- Holds down the rear end of a drone's battery plate, which is 2 mm aluminium, on a plastic tank.
- Two M5 threads in the tank, 18 mm apart on the centre line, lie under holes in the plate. Moulding scatter can put each 0.5 mm off.
- One takes a button-head screw (head 9.5 mm), the other a hand knob (collar 10 mm).
- A finger hole in the plate begins 11 mm behind the rear thread's centre and must stay free.
- Pull: up to 80 N upward in a hard landing, possibly with only one fixing tight.
- Handled with bare or gloved hands; wet, with fertiliser about.
- 3,000 a year.

A flat strip with two holes is enough, and laser cutting makes it without a tool. Aluminium 5052 stands up to wet fertiliser, and anodising adds to that.

The strip is 17 mm wide with full round ends, 35 mm long in all. It ends 8.5 mm behind the rear hole's centre, so the finger hole stays 2.5 mm clear.

Both holes are 6 mm, which lets an M5 thread sit 0.5 mm off in any direction. The 10 mm collar and the 9.5 mm head still cover them.

The thickness is 4 mm. If one fixing is loose, 80 N at 18 mm gives 1.4 N·m, or about 49 MPa across the hole, so the strip keeps the plate down without bending. Tumbling rounds the cut edges for the user's fingers.

The part in CadQuery (millimetres):

```python
"""Plate keeper. Clamps the battery plate's tongue under a screw and a knob."""

import cadquery as cq

FRONT_SCREW_Y, KNOB_Y, KEEPER_SCREW_Y = PLATE_SCREWS = (-122, 94, 112)
KEEPER_W = 17
KEEPER_T = 4
KEEPER_HOLE = 6  # for M5, with room for the scatter of the tank's inserts

pitch = KEEPER_SCREW_Y - KNOB_Y
keeper = (
    cq.Workplane("XY")
    .slot2D(pitch + KEEPER_W, KEEPER_W, 90)
    .extrude(KEEPER_T)
    .pushPoints([(0, -pitch / 2), (0, pitch / 2)])
    .circle(KEEPER_HOLE / 2)
    .cutThruAll()
)

result = keeper
```
